- Two pipes stand in the dirty-water tank of a floor scrubber, square to its floor: one lets water and air in, the other draws the air out. Both are the same part. The outlet is upright; at the inlet the floor slopes, and the pipe leans 8.7° forward.
- Datum: underside of the tank's floor. The tank is polyethylene with a 6 mm wall and a 40 mm hole for each pipe.
- Below the floor a polyethylene ring, 4 mm thick with a 40 mm bore, surrounds the pipe and rests on a foam seal.
- Water rises at most 185 mm above the datum at the outlet, 154 at the inlet, and must not run into either pipe.
- A fitting with a sleeve seal for 40 mm pipe pushes onto the upper end.
- Hose bore upstream: 34 mm.
- Load: on the inlet, a fitting with 2 kg of wet debris, 186 mm to the side toward which the pipe leans and 205 mm up along it from the datum; 10 kPa of vacuum.
- 300 a year.

The tank is polyethylene, which glue hardly holds, so the pipe is polyethylene too and can be hot-air welded to the ring under the floor. HDPE pipe of 40 mm with a 3 mm wall fits the hole and the sleeve seal as it comes, and its 34 mm bore is as wide as the hose's. It is sawn square, and then gets a chamfer of 2 mm at 45° round the outside of both ends. Above, a sharp edge 40 mm across would catch and cut the seal, whose bore is 38.8 mm; the chamfered end is 36 mm across and slips in. Below, where pipe and ring end flush, the weld would have no groove to fill; the chamfer opens one 2 mm wide and 2 mm deep.

The length is 199 mm: 4 mm through the ring and 195 above the datum, which puts the outlet's mouth 10 mm over the highest water, and the lower lip of the leaning inlet 36 mm.

As the inlet leans toward the wet debris, the lever at its foot is 186 × cos 8.7° + 205 × sin 8.7° = 215 mm, and the debris makes 2 × 9.81 × 0.215 = 4.2 N·m. On the pipe's section modulus of 3,000 mm³ that is 1.4 MPa, little enough for polyethylene even over months.

With both ends alike, either pipe can stand in either hole and there is one spare to stock.

The model, in FreeCAD:

```python
"""Standpipe."""

import FreeCAD as App
import Part
from FreeCAD import Vector

PIPE_D = 40
PIPE_BORE = 34
PIPE_FLANGE_T = 4
PIPE_L = 195
PIPE_CHAMFER = 2  # leads into the sleeve seal above, and is the weld's groove below

base = Vector(0, 0, -PIPE_FLANGE_T)
height = PIPE_FLANGE_T + PIPE_L
p = Part.makeCylinder(PIPE_D / 2, height, base).cut(Part.makeCylinder(PIPE_BORE / 2, height, base))

rims = [e for e in p.Edges if isinstance(e.Curve, Part.Circle) and abs(e.Curve.Radius - PIPE_D / 2) < 1e-4]
p = p.makeChamfer(PIPE_CHAMFER, rims)  # outside of both ends

result = p
Part.show(result)
```
